When a spray drone's arm folds, a conduit full of leads is drawn out of the arm's tube, and it slides back when the arm opens. The tube's sawn carbon edge would cut it. Design the piece that guides it.

Datum: the hinge seam; distances run into the arm along its axis.
- From 0 to 9.3 mm: recess 51.4 mm across.
- From 10.3 to 12 mm: throat 47.8 mm across.
- From 12 mm on: carbon tube, 46 mm bore.
- Leave the first 5 mm free.
- Conduit: corrugated, 21 mm outside. It slides 106 mm each way and leaves at a steep angle when the arm is folded through 135°.
- Wet and dusty, with no lubrication.
- 8,000 a year; fitted from the seam side.

The conduit has to slide over a smooth, rounded edge, and the tube's end has to be covered. I mould one piece in unfilled PA6, which slides well and has no glass to scrape the conduit.

The hole is 23 mm, 1 mm clear of the conduit all round. Its mouth flares with an 8 mm radius, so the corrugations run over a curve as the arm swings. The bore continues to 14 mm from the front to keep the conduit in line.

Outside, a flange of 50.6 mm sits in the recess and stops at its step. A spigot of 45.9 mm passes the throat and reaches 14.5 mm into the tube, where it is bonded. It shields the sawn edge from the conduit.

Hub and spigot are separate sleeves joined at the front, with walls near 2.5 mm; a solid ring would sink and warp. The piece opens to the rear, so a plain two-part mould makes it.

The model, in OpenSCAD:

```openscad
/* Conduit guide. */

$fn = 96;

CONDUIT_WALL = 2.5;
// in the tube's end: station, length, bore; its flange; the radius of its mouth
CONDUIT_GUIDE = [6.5, 20, 23];
GUIDE_FLANGE = [50.6, 2.8];
GUIDE_MOUTH = 8;
TUBE_D = 50;
TUBE_WALL = 2;

function unit(v) = v / norm(v);

// The arc that rounds corner p between its neighbours.
function corner_arc(before, p, after, radius) =
    let (
        a = unit(before - p),
        b = unit(after - p),
        half = acos(a * b) / 2,
        centre = p + unit(a + b) * radius / sin(half),
        start = p + a * radius / tan(half) - centre,
        from = atan2(start[1], start[0]),
        sweep = sign(cross(b, a)) * (180 - 2 * half),
        steps = ceil($fn / 4)
    )
    [for (i = [0:steps]) centre + radius * [cos(from + sweep * i / steps), sin(from + sweep * i / steps)]];

function point(corner) = [corner[0], corner[1]];

// Revolves a half section about z; a corner is [radius, height, rounding].
module rounded_section(corners) {
    n = len(corners);
    rotate_extrude()
        polygon([
            for (i = [0:n - 1])
                each corners[i][2] > 0
                    ? corner_arc(point(corners[(i + n - 1) % n]), point(corners[i]),
                                 point(corners[(i + 1) % n]), corners[i][2])
                    : [point(corners[i])]
        ]);
}

// Bonded into the arm tube, whose cut end it covers. The conduit slides through its bell mouth as the arm folds.
// Its front lies on z = 0, 6.5 mm from the hinge seam, and z runs into the arm.
module conduit_guide() {
    long = CONDUIT_GUIDE[1];
    bore = CONDUIT_GUIDE[2];
    flange = GUIDE_FLANGE[0];
    thick = GUIDE_FLANGE[1];
    t = CONDUIT_WALL;
    r = bore / 2;
    spigot = TUBE_D / 2 - TUBE_WALL - 0.05;
    hub = GUIDE_MOUTH + 6;

    rounded_section([
        [r + 0.2, 0, GUIDE_MOUTH],
        [flange / 2, 0, 0],
        [flange / 2 - 0.05, thick, 0],
        [spigot, thick, 0],
        [spigot - 0.16, long, 0.6],
        [spigot - t + 0.2, long, 0],
        [spigot - t, t, 0.8],
        [r + t + 0.2, t, GUIDE_MOUTH - t],
        [r + t - 0.1, hub, 0],
        [r, hub, 1]
    ]);
}

conduit_guide();
```
